A fan module is released by finger and thumb, each pressing one of these levers and then pulling on it. Measure from the hinge pin's axis at mid-height, back toward the fan and out from the handle.

- Hinge: upright 1 mm pin in two knuckles, 2.9 mm across, 3.6 apart and 7.8 over both.
- Load to move: a spring tongue 0.12 thick and 8.2 high, 13.4 out, reaching from 38.5 to 35.4 behind the pin. Push it in by 2.6 mm against 1.6 N. It enters from behind.
- Outward stop: two rails with inner faces 12.5 out, running back from 33.4 behind, and 14.2 apart in height.
- Inward stop: a wall met after 4.1°.
- A finger presses with up to 15 N and pulls forward with 25 N.
- Outward room 17 mm.
- Air −40 to 70 °C, flame class V-0.
- 600,000 a year, half for each side of the handle.

The finger should press far enough behind the pin to gain leverage, yet near the handle's end. An oval dish, 25.4 × 8.8 mm and 1.3 deep, is centred 12.8 mm behind the pin. The effort there is 1.6 × 36.6 / 12.8 = 4.6 N. The dish's rim also gives the fingertip a hold for the pull.

PA6-GF30 V0 is stiff and wears well on a steel pin. The body is 3.6 mm thick and 13.5 high, so its root passes between the rails. Two claws reach behind them and stop the lever outward.

The lug is 3.3 mm high, which leaves 0.15 mm above and below in the knuckle gap. Its 1.2 mm eye turns freely on the pin.

At the root the tongue enters a 0.7 mm slot over a bar only 0.9 mm long, then a wider window, so it can tilt as the spring bends.

The lever is symmetrical about mid-height. Turned over, it fits the other side, so one mould serves both.

The part in FreeCAD (millimetres):

```python
"""Lever. x runs back toward the fan and y out from the handle; the hinge pin's axis stands at x = -47.6, y = 5.8, and z = 0 is mid-height."""

import FreeCAD as App
import Part
from FreeCAD import Vector
from math import atan2, cos, radians, sin, tan

SIDE = 40
SHEET = 0.12
DRAFT = 1
WINDOW_H = 3.6
RAIL_Y = 18.05
LEVER_H, LEVER_T, LEVER_EDGE = 13.5, 3.6, 1.4
TIP_X, TIP_Y, KNEE_X, KNEE_R = -50.2, 10.1, -41.7, 27
HEEL_X, HEEL_R, ROOT_X, ROOT_Y = -17, 9, -10.6, 20.8
DISH_X, DISH_L, DISH_H, DISH_DEPTH = -34.8, 25.4, 8.8, 1.3
EYE_X, EYE_L, EYE_H = -15, 3.1, 8.8
SLOT_W, BAR_L, ROOT_BEVEL = 0.7, 0.9, 0.25
PIVOT_X, PIVOT_Y, KNUCKLE_D, KNUCKLE_H, PLAY = -47.6, 5.8, 2.9, 7.8, 0.15  # the pin's axis, the knuckles round it and the play
PIN_EYE = 1.2
CLAW_X, CLAW_L, CLAW_Z = -12.2, 2.2, 7.6
LATCH_L = 9.1
JOGGLE = 1.5
LATCH_FLARE = 4.5
ROOT = (SIDE - SHEET) / 2  # y at which the tongue's spring starts
TONGUE_Y = ROOT + LATCH_L * sin(radians(LATCH_FLARE)) - JOGGLE * cos(radians(LATCH_FLARE))
SLOT_Y = TONGUE_Y + SHEET / 2 - SLOT_W / 2  # the tongue bears on the slot's outer wall


def lever_line(depth):
    """The lever's outer face in plan, or a parallel so far beneath it: its ends and the ends and middles of its two arcs."""
    slope = atan2(ROOT_Y - TIP_Y, HEEL_X - KNEE_X)
    shift = depth * tan(slope / 2)
    knee_r, heel_r = KNEE_R + depth, HEEL_R - depth
    knee = knee_r * tan(slope / 2)
    heel = heel_r * tan(slope / 2)
    low, high = TIP_Y - depth, ROOT_Y - depth
    knee_x = KNEE_X + shift - knee
    heel_x = HEEL_X + shift + heel
    return [
        Vector(TIP_X, low, 0),
        Vector(knee_x, low, 0),
        Vector(knee_x + knee_r * sin(slope / 2), low + knee_r * (1 - cos(slope / 2)), 0),
        Vector(KNEE_X + shift + knee * cos(slope), low + knee * sin(slope), 0),
        Vector(HEEL_X + shift - heel * cos(slope), high - heel * sin(slope), 0),
        Vector(heel_x - heel_r * sin(slope / 2), high - heel_r * (1 - cos(slope / 2)), 0),
        Vector(heel_x, high, 0),
        Vector(ROOT_X, high, 0),
    ]


def line_curves(p):
    """The lines and arcs through the points of a lever line, from either end."""
    return [
        Part.LineSegment(p[0], p[1]),
        Part.Arc(p[1], p[2], p[3]),
        Part.LineSegment(p[3], p[4]),
        Part.Arc(p[4], p[5], p[6]),
        Part.LineSegment(p[6], p[7]),
    ]


def wire_of(curves):
    """The wire that runs through the curves in turn."""
    return Part.Wire([c.toShape() for c in curves])


def plate(wire, half):
    """The outline in plan, extruded so far both up and down."""
    return Part.Face(wire).translated(Vector(0, 0, -half)).extrude(Vector(0, 0, 2 * half))


def centred_box(length, width, height, centre):
    """A box about its centre."""
    return Part.makeBox(length, width, height, centre - Vector(length / 2, width / 2, height / 2))


def is_along(edge, axis):
    """Whether the edge is a straight one parallel to the axis."""
    return isinstance(edge.Curve, Part.Line) and abs(edge.Curve.Direction.dot(axis)) > 0.9999


def lever_layer(top, bottom):
    """What lies between two depths under the lever's outer face."""
    outer, inner = lever_line(top), lever_line(bottom)
    curves = line_curves(outer)
    curves.append(Part.LineSegment(outer[-1], inner[-1]))
    curves += line_curves(inner[::-1])
    curves.append(Part.LineSegment(inner[0], outer[0]))
    return plate(wire_of(curves), LEVER_H / 2)


X, Y, Z = Vector(1, 0, 0), Vector(0, 1, 0), Vector(0, 0, 1)

lever = lever_layer(0, LEVER_T)
lever = lever.makeFillet(
    2.6, [e for e in lever.Edges if is_along(e, Y) and e.CenterOfMass.x < TIP_X + 0.1]
)
lever = lever.makeFillet(
    LEVER_EDGE,
    [
        e
        for e in lever.Edges
        if not is_along(e, Y) and (e.CenterOfMass.x < TIP_X + 0.1 or abs(e.CenterOfMass.z) > 1)
    ],
)

dish_r = DISH_H / 2
left, right = DISH_X - DISH_L / 2 + dish_r, DISH_X + DISH_L / 2 - dish_r
dish_wire = wire_of([
    Part.LineSegment(Vector(left, 0, -dish_r), Vector(right, 0, -dish_r)),
    Part.Arc(Vector(right, 0, -dish_r), Vector(right + dish_r, 0, 0), Vector(right, 0, dish_r)),
    Part.LineSegment(Vector(right, 0, dish_r), Vector(left, 0, dish_r)),
    Part.Arc(Vector(left, 0, dish_r), Vector(left - dish_r, 0, 0), Vector(left, 0, -dish_r)),
])
dish = Part.Face(dish_wire).extrude(Y * SIDE).common(lever_layer(-1, DISH_DEPTH))
dish_box = App.BoundBox(
    DISH_X - DISH_L / 2 - 0.1, 0, -DISH_H / 2 - 0.1,
    DISH_X + DISH_L / 2 + 0.1, SIDE, DISH_H / 2 + 0.1,
)
lever = lever.cut(dish)
lever = lever.makeFillet(
    0.55,
    [
        e
        for e in lever.Edges
        if dish_box.isInside(e.CenterOfMass) and not (is_along(e, Y) or is_along(e, Z))
    ],
)

lever = lever.cut(centred_box(EYE_L, 12, EYE_H, Vector(EYE_X, ROOT_Y, 0)))

# the tongue passes over a short bar and tilts freely behind it
lever = lever.cut(centred_box(2 * BAR_L, SLOT_W, EYE_H, Vector(ROOT_X, SLOT_Y, 0)))
lever = lever.cut(
    centred_box(
        EYE_L,
        LEVER_T,
        EYE_H,
        Vector(ROOT_X - BAR_L - EYE_L / 2, SLOT_Y + SLOT_W / 2 - LEVER_T / 2, 0),
    )
)

# the root is bevelled where it lands on the inward stop
inner = ROOT_Y - LEVER_T
bevel = Part.makePolygon([
    Vector(CLAW_X + 0.1, inner, 0),
    Vector(ROOT_X, inner, 0),
    Vector(ROOT_X, inner + ROOT_BEVEL, 0),
    Vector(CLAW_X + 0.1, inner, 0),
])
lever = lever.cut(plate(bevel, LEVER_H))

# room for the handle's knuckles, and the lug between them
room = KNUCKLE_H / 2 + 2 * PLAY
lever = lever.cut(
    Part.makeCylinder(KNUCKLE_D / 2 + PLAY, 2 * room, Vector(PIVOT_X, PIVOT_Y, -room))
)
lug_top = KNUCKLE_D / 2 + 2 * PLAY
pivot = Vector(PIVOT_X, PIVOT_Y, 0)
lug_r = KNUCKLE_D / 2
lug_wire = wire_of([
    Part.LineSegment(pivot + Vector(-lug_r, lug_top, 0), pivot - X * lug_r),
    Part.Arc(pivot - X * lug_r, pivot - Y * lug_r, pivot + X * lug_r),
    Part.LineSegment(pivot + X * lug_r, pivot + Vector(lug_r, lug_top, 0)),
    Part.LineSegment(pivot + Vector(lug_r, lug_top, 0), pivot + Vector(-lug_r, lug_top, 0)),
])
lug = plate(lug_wire, WINDOW_H / 2 - PLAY)
lug = lug.cut(Part.makeCylinder(PIN_EYE / 2, WINDOW_H, pivot - Z * (WINDOW_H / 2)))
lever = lever.fuse(lug)

# claws that stop the root behind the two rails
face, back = RAIL_Y - CLAW_X * tan(radians(DRAFT)), ROOT_Y - LEVER_T + 0.05
claw_wire = Part.makePolygon([
    Vector(CLAW_X, back, EYE_H / 2 + 0.5),
    Vector(CLAW_X, face, EYE_H / 2 + 0.5),
    Vector(CLAW_X, face, CLAW_Z),
    Vector(CLAW_X, face - 0.5, CLAW_Z),
    Vector(CLAW_X, back, LEVER_H / 2),
    Vector(CLAW_X, back, EYE_H / 2 + 0.5),
])
claw = Part.Face(claw_wire).extrude(X * -CLAW_L)
lever = lever.fuse(claw).fuse(claw.mirror(Vector(0, 0, 0), Z))

result = lever.removeSplitter()
Part.show(result)
```
